A service opening in the rear of a welding robot's base, 238 by 82 mm with 10 mm corners, is closed by a flat cover of 276 by 120 mm with 6 mm corners, and this part keeps welding dust out of the joint. That is more than the robot's IP40 asks, which bars only what is 1 mm across or more. Measured from the centre of the opening, six M6 screws pass at 0 and ±128 mm across and ±50 mm up; on each a steel washer, 12 mm across and 1.6 mm thick, holds the cover that far off the casting. The cover comes off for service, and 400 robots a year need one each.

The washers take the screw force, so the seal only has to fill a 1.6 mm gap and spring back when the cover is lifted. I use 2.5 mm foam: closed to 1.6 mm it is squeezed by 0.9 / 2.5 = 36 per cent, which takes up an uneven painted face without bowing the cover.

The outline follows the cover and the window follows the opening, which leaves a band 19 mm wide all round. Six 12 mm holes fit round the washers and so keep them in place while the cover goes on. Each hole keeps 4 mm of foam outside it and at least 3 mm inside, so the seal is not broken at the screws.

It is laser-cut from sheet. That needs no cutting die, and the narrow strips beside the holes are not pulled out of shape.

The part in CadQuery (millimetres):

```python
"""Base gasket."""

import cadquery as cq

GASKET = 1.6
GASKET_FOAM = 2.5
HATCH = (276, 120)

HATCH_SCREWS = [(y, z) for z in (-50, 50) for y in (-128, 0, 128)]

SPACER = (6.4, 12, GASKET)  # the washers in the foam gaskets, on which the covers are screwed down

opening = (
    cq.Workplane("XY")
    .rect(HATCH[0] - 38, HATCH[1] - 38)
    .extrude(GASKET_FOAM)
    .edges("|Z")
    .fillet(10)
)

result = (
    cq.Workplane("XY")
    .rect(*HATCH)
    .extrude(GASKET_FOAM)
    .edges("|Z")
    .fillet(6)
    .cut(opening)
    .cut(cq.Workplane("XY").pushPoints(HATCH_SCREWS).circle(SPACER[1] / 2).extrude(GASKET_FOAM))
)
```
